Six times in each robot vacuum, an infrared emitter and a receiver, both 3 mm in diameter, look down for stairs and need a holder, which makes 1.8 million a year. Their tips stand 19 mm above the floor, 5 mm to either side of the middle, and their beams must cross on the floor while no light passes straight from one to the other. The holder sits in a clear window's recess of 20.4 × 5.7 mm, whose bottom is 17.7 mm above the floor and has a slot across its middle, 1.7 mm wide and 1.2 mm deep.

Light can leak in two ways: through the holder, and sideways through the clear window. Black ABS stops the first, and a 1.6 mm baffle that drops 1.2 mm into the window's slot stops the second.

The block is 20.2 × 5.5 × 6.3 mm. Each channel leans by atan(5 / 19) = 14.7°, which makes the beams cross at floor level. Both channels are open to the same side, so the part leaves a plain two-part mould without slides, and the sensors are laid in from that side. The channels are 3.06 mm wide at the mouth and taper with the draft to 3.0 mm at the sensors' axis, so the sensors sit without play before they are glued. A pocket between the channels evens out the wall and leaves at least 1.5 mm of black plastic beside each.

The part in CadQuery (millimetres):

```python
"""Cliff holder. Black, with a channel for each eye: they see each other only by way of a floor 10 to 45 mm below."""

from math import atan2, degrees
import cadquery as cq

DRAFT = 0.6
CLIFF_Z = 17.7
CLIFF_HOLDER, CLIFF_EYE, CLIFF_BAFFLE = (20.2, 5.5, 6.3), (5, 19), 1.6  # emitter and receiver stand so far from the middle and the floor; their beams cross on the floor

CLIFF_TOE = degrees(atan2(*CLIFF_EYE))

w, t, h = CLIFF_HOLDER
x, z = CLIFF_EYE

# sketches in (x, z), depths along -y
back = cq.Workplane("XZ", origin=(0, t / 2, 0))
front = cq.Workplane("XZ", origin=(0, -t / 2, 0))

body = back.center(0, CLIFF_Z + h / 2).rect(w, h).extrude(t, taper=DRAFT)

# the baffle reaches 1 mm up into the body
baffle = back.center(0, CLIFF_Z - 0.1).rect(CLIFF_BAFFLE, 2.2).extrude(t, taper=DRAFT)

openings = (
    cq.Sketch()
    .push([(x, z)])
    .rect(3.06, 14, angle=-CLIFF_TOE)
    .reset()
    .push([(-x, z)])
    .rect(3.06, 14, angle=CLIFF_TOE)
    .reset()
    .push([(0, CLIFF_Z + h / 2)])
    .rect(3.6, h - 2.8)
    .reset()
)
pockets = front.placeSketch(openings).extrude(-(t / 2 + 1.5), taper=DRAFT)

result = body.union(baffle).cut(pockets)
```
